The left hand of a waiter figure lies flat under a serving tray. Datum: the middle of the wrist, on the forearm's level axis.

- The forearm is a plastic sleeve, 68 mm outside and 64 inside, ending at the wrist.
- Within it a metal tube, 40 mm, runs on to 58 mm ahead of the wrist and steadies the hand.
- The tray's flat underside is 34 mm above the axis; its front rim is 193 mm ahead. The tray may rest on the hand, with up to 100 N from a guest leaning on it, but the hand must not lift it.
- An obstacle sensor sits on the side toward the tray's middle, 113 ahead and 17 up, looking 20° down. Its lead comes back through the tube; the plug needs 13 mm. Two 2.9 mm tapping screws hold it, 18 and 30 mm below the lead along its tilted axis.

It should look like a mitten and feel smooth. 200 a year, painted.

A mitten is a closed, rounded hollow, so it is rotationally moulded in PA6 with a 3 mm wall and drilled afterwards.

The palm is 120 mm wide and 165 long, which keeps it 28 mm behind the tray's front edge. Its top is flat at 33 mm, 1 mm below the forearm's, and the round cuff is cut off at the same height. A top level with the forearm would leave no room for a bow in the moulding or a tilt in the glue: 0.5° raises the fingertips by 1.4 mm, and would raise the tray with them. That is more than the 1 mm too, so the hand is bonded with the arm held as it will stand, under a straightedge laid along the forearm, which the palm must not touch, and with a spirit level across the palm: its round seats let it roll, and 1° raises one edge of the flat by 0.9 mm. The palm's edges have 6 mm radii. A sharp rim on the cuff would stand 3 mm out from the sleeve and be felt, so it has a 2 mm radius; the short corners where the flat top cuts it are sanded round before painting.

At the wrist a spigot, 63.2 mm across and 20 long, enters the sleeve with 0.4 all round for glue. The cuff is 73 mm across at its rounded rim, so it hides the sleeve's end, but for 1 mm that shows above its flat top, under the tray. The spigot's end wall has a 40.4 mm hole that is bonded to the metal tube: once the glue has set, the two seats together keep the hand straight.

On the inner side are a 13 mm hole for the plug and two 2.2 mm pilot holes, all set in a row along the sensor's tilted axis.

The part in build123d (millimetres):

```python
"""Left hand."""

import math
from functools import cache
from build123d import *

GLUE_GAP = 0.2
MOULDED_GLUE_GAP = 0.4
WALL = 3
EDGE_R = 6
FOREARM_D = 68
SLEEVE_WALL = 2
WRIST_Y, HAND_SIZE, HEEL, CUFF, WRIST_SPIGOT = -587, (120, 165, 65), (12, 16), (74, 54, 44), 20  # heel: radius, place; cuff: both diameters, length
TUBE_D = 40
LEAD_HOLE = 13
HAND_SENSOR = (46, 26, 20)
HAND_SCREW_Z = (-28, -40)
HAND_SENSOR_AHEAD, HAND_SENSOR_DROP, HAND_SENSOR_DIP = 8, 17, 20  # its middle from the palm's middle and the forearm's top; how far it looks down
HAND_Y = WRIST_Y - HAND_SIZE[1] + HAND_SIZE[0] / 2
HAND_TOP = FOREARM_D / 2 - 1  # clear of the tray, which lies on the forearm
CUFF_EDGE_R = 2


def at(point, z_dir=(0, 0, 1), x_dir=None):
    return Plane(origin=point, x_dir=x_dir, z_dir=z_dir).location


def lift(z):
    return Pos(0, 0, z)


def on_hand(side):
    """A hand's sensor, from the middle of the wrist: it is turned down about the hole for its lead."""
    middle = Pos(-side * HAND_SIZE[0] / 2, HAND_Y - WRIST_Y - HAND_SENSOR_AHEAD, FOREARM_D / 2 - HAND_SENSOR_DROP)
    return middle * Rot(HAND_SENSOR_DIP, 0, 0) * Rot(0, 0, 90 - 90 * side) * lift(HAND_SENSOR[2] / 2)


FORWARD = Rot(90, 0, 0)


def drills(holes):
    return [place * Solid.make_cylinder(d / 2, 2 * depth, Plane.XY.offset(-depth)) for d, depth, places in holes for place in places]


def sleeve_hole(d, place, inner, outer):
    """A sleeve's seat along the z of a place, between two distances from it; a hole saw of the sleeve's size cuts so much over."""
    return d + 2 * GLUE_GAP, (outer - inner) / 2, [place * lift((inner + outer) / 2)]


@cache
def hand_body(grow=0):
    """A flat, rounded mitten with a cuff, and a spigot for the forearm. Its origin is the middle of the wrist."""
    width, length, thick = HAND_SIZE
    taper = math.degrees(math.asin((width / 2 - HEEL[0]) / (length - width / 2 - HEEL[1])))
    with BuildPart() as hand:
        with BuildSketch(Plane.XY.offset(HAND_TOP + grow)):
            with BuildLine():
                palm = CenterArc((0, width / 2 - length), width / 2 + grow, 180 - taper, 180 + 2 * taper)
                heel = CenterArc((0, -HEEL[1]), HEEL[0] + grow, taper, 180 - 2 * taper)
                Line(palm @ 1, heel @ 0)
                Line(heel @ 1, palm @ 0)
            make_face()
        extrude(amount=-thick - 2 * grow)
        fillet(edges().filter_by(Plane.XY), EDGE_R + grow)
        with BuildSketch(Plane.YZ):
            spigot = FOREARM_D / 2 - SLEEVE_WALL - MOULDED_GLUE_GAP
            half = [(WRIST_SPIGOT, spigot), (0, spigot), (0, CUFF[0] / 2), (-CUFF[2], CUFF[1] / 2)]
            Polygon(*half, *[(y, -z) for y, z in half[::-1]], align=None)
            if grow:
                offset(amount=grow)
            else:  # the rim's radius is less than the wall, so the inside stays sharp
                fillet([v for v in vertices() if math.isclose(abs(v.Y), CUFF[0] / 2)], CUFF_EDGE_R)
            split(bisect_by=Plane.XZ)
        revolve(axis=Axis.Y)
        split(bisect_by=Plane.XY.offset(HAND_TOP + grow), keep=Keep.BOTTOM)
    return hand.part


def hand_holes(side):
    def inner_side(z):
        return on_hand(side) * at((0, 0, z), (-1, 0, 0))
    return [sleeve_hole(TUBE_D, FORWARD * Rot(180, 0, 0), WRIST_SPIGOT - 6, WRIST_SPIGOT + 6),
            (LEAD_HOLE, 6, [inner_side(-HAND_SENSOR[2] / 2)]), (2.2, 6, [inner_side(z) for z in HAND_SCREW_Z])]


body = hand_body
holes = hand_holes(1)

with BuildPart() as shell:
    add(body())
    add(body(-WALL), mode=Mode.SUBTRACT)
    add(drills(holes), mode=Mode.SUBTRACT)

result = shell.part
```
